Design the lid of the small gearbox that turns a robot vacuum cleaner's side brush. The motor stands on this lid. Millimetres along the gear train from the brush's axis; depths are below the box's rim.

- The box is a slot shape, 13 in outside radius from 0 to 39, with an inner wall face at 11.6.
- Pilots for 2.9 mm screws lie at (28, 15.5), (−15.5, 0) and (42, −15.5).
- 2 mm gear pins at 13 and 26 end 0.5 deep and need support.
- The gears must not climb. Their tops lie 9.9 deep at 0, 6.2 at 13 and 2.7 at 26; each wheel is 3 thick and reaches 10.3 from its axis.
- The motor is at 39, shaft down: boss 6.4, two M2 screws 8.5 to each side of the train, with heads 4 across inside the box. It stalls at 5 mN·m.
- Dust from the floor is all around.
- 60,000 a year.

Motor and pins have to keep their distances for the teeth to mesh, so one moulded ABS plate locates all of them. It is 2 mm thick and follows the box's outline, with an ear at each screw.

Three posts hang from it. Those at 13 and 26 end 0.2 mm above their gears and have 2.05 mm sockets for the pins, so each pin is held at both ends. The post at 0 stops 0.3 mm above the output gear. Their different lengths match the three gear levels.

The motor's boss fits a 6.5 mm hole, which centres it. The two screws only clamp and take the stall torque: 5 mN·m over 17 mm is 0.3 N on each.

A lip 1.5 mm deep fits inside the wall with 0.2 mm of play and keeps dust out. It runs on round the motor's end, with a notch 5 mm wide at each screw head, because the heads reach 10.5 mm from the train's line and the lip begins at 10.2. A lip that stopped short of the heads, at 34, would leave 46 mm, nearly a third of the seam, where only the flat joint on the rim holds dust back. The two notches leave 10 mm.

The part in CadQuery (millimetres):

```python
"""Brush cover. x runs along the train from the brush's axis; z is the height above the floor, with the box's rim at 29."""

import math
import cadquery as cq

WALL = 2
RIB_DRAFT = 0.6
LEAD_IN = 0.3
CLEAR = 3.2
BOSS = 6.2
PIN_D = 2
BRUSH_STAGE = (0.5, 12, 40)
BRUSH_LEVELS = (16, 19.5)
BRUSH_TOP = 29
BRUSH_CASE_R = 13
BRUSH_SCREWS = [(28, 15.5), (-15.5, 0), (42, -15.5)]  # along and across the train
MOTOR_310 = (24.4, 18.5, 2, 10.5, 6.4, 8.5, 2)  # can, length, shaft, shaft's length, boss, screws from the middle, thread
SIDES = (1, -1)  # left, right


def post(at, root, tip, d, draft=RIB_DRAFT):
    """A round boss, d across at its tip, hanging from the height root."""
    high = root - tip
    return cq.Workplane(obj=cq.Solid.makeCone(d / 2, d / 2 + high * math.tan(math.radians(draft)), high, cq.Vector(*at, tip)))


def bore(at, mouth, end, d):
    """A straight hole with a lead-in, for a pin or a bush."""
    r = d / 2
    return (
        cq.Workplane("XZ", origin=(*at, 0))
        .polyline([(0, mouth), (r + LEAD_IN, mouth), (r, mouth + LEAD_IN), (r, end), (0, end)])
        .close()
        .revolve(360, (0, 0), (0, 1))
    )


def centres(stage):
    return stage[0] * (stage[1] + stage[2]) / 2


BRUSH_PINS = [(k * centres(BRUSH_STAGE), 0) for k in (1, 2)]
BRUSH_MOTOR = (3 * centres(BRUSH_STAGE), 0)


def brush_plan(grow=0):
    d = 2 * (BRUSH_CASE_R + grow)
    return cq.Workplane("XY", origin=(BRUSH_MOTOR[0] / 2, 0, BRUSH_TOP)).slot2D(BRUSH_MOTOR[0] + d, d)


def motor_screws(motor, at=(0, 0)):
    return [(at[0], at[1] + way * motor[5]) for way in SIDES]


BRUSH_FACE = 3

screw_bosses = (
    cq.Workplane("XY", origin=(0, 0, BRUSH_TOP))
    .pushPoints(BRUSH_SCREWS)
    .circle(BOSS / 2 + 0.4)
    .extrude(WALL)
)
cover = (
    brush_plan()
    .extrude(WALL)
    .union(screw_bosses)
    .faces(">Z")
    .workplane(origin=(0, 0, 0))
    .pushPoints(BRUSH_SCREWS)
    .hole(CLEAR)
    .pushPoints([BRUSH_MOTOR])
    .hole(MOTOR_310[4] + 0.1)
    .pushPoints(motor_screws(MOTOR_310, BRUSH_MOTOR))
    .hole(2.2)
)

# dust lip, notched at the heads of the motor's screws
lip = (
    brush_plan(-1.6)
    .extrude(-1.5)
    .cut(brush_plan(-2.8).extrude(-1.5))
    .cut(cq.Workplane("XY", origin=(*BRUSH_MOTOR, BRUSH_TOP)).box(5, 40, 10))
)
cover = cover.union(lip)

for at, z in zip(BRUSH_PINS, BRUSH_LEVELS):
    tip = z + 4 + BRUSH_FACE
    cover = cover.union(post(at, BRUSH_TOP, tip, 4.4)).cut(bore(at, tip, BRUSH_TOP, PIN_D + 0.05))
cover = cover.union(post((0, 0), BRUSH_TOP, BRUSH_LEVELS[0] + BRUSH_FACE + 0.4, 3.4))

result = cover
```
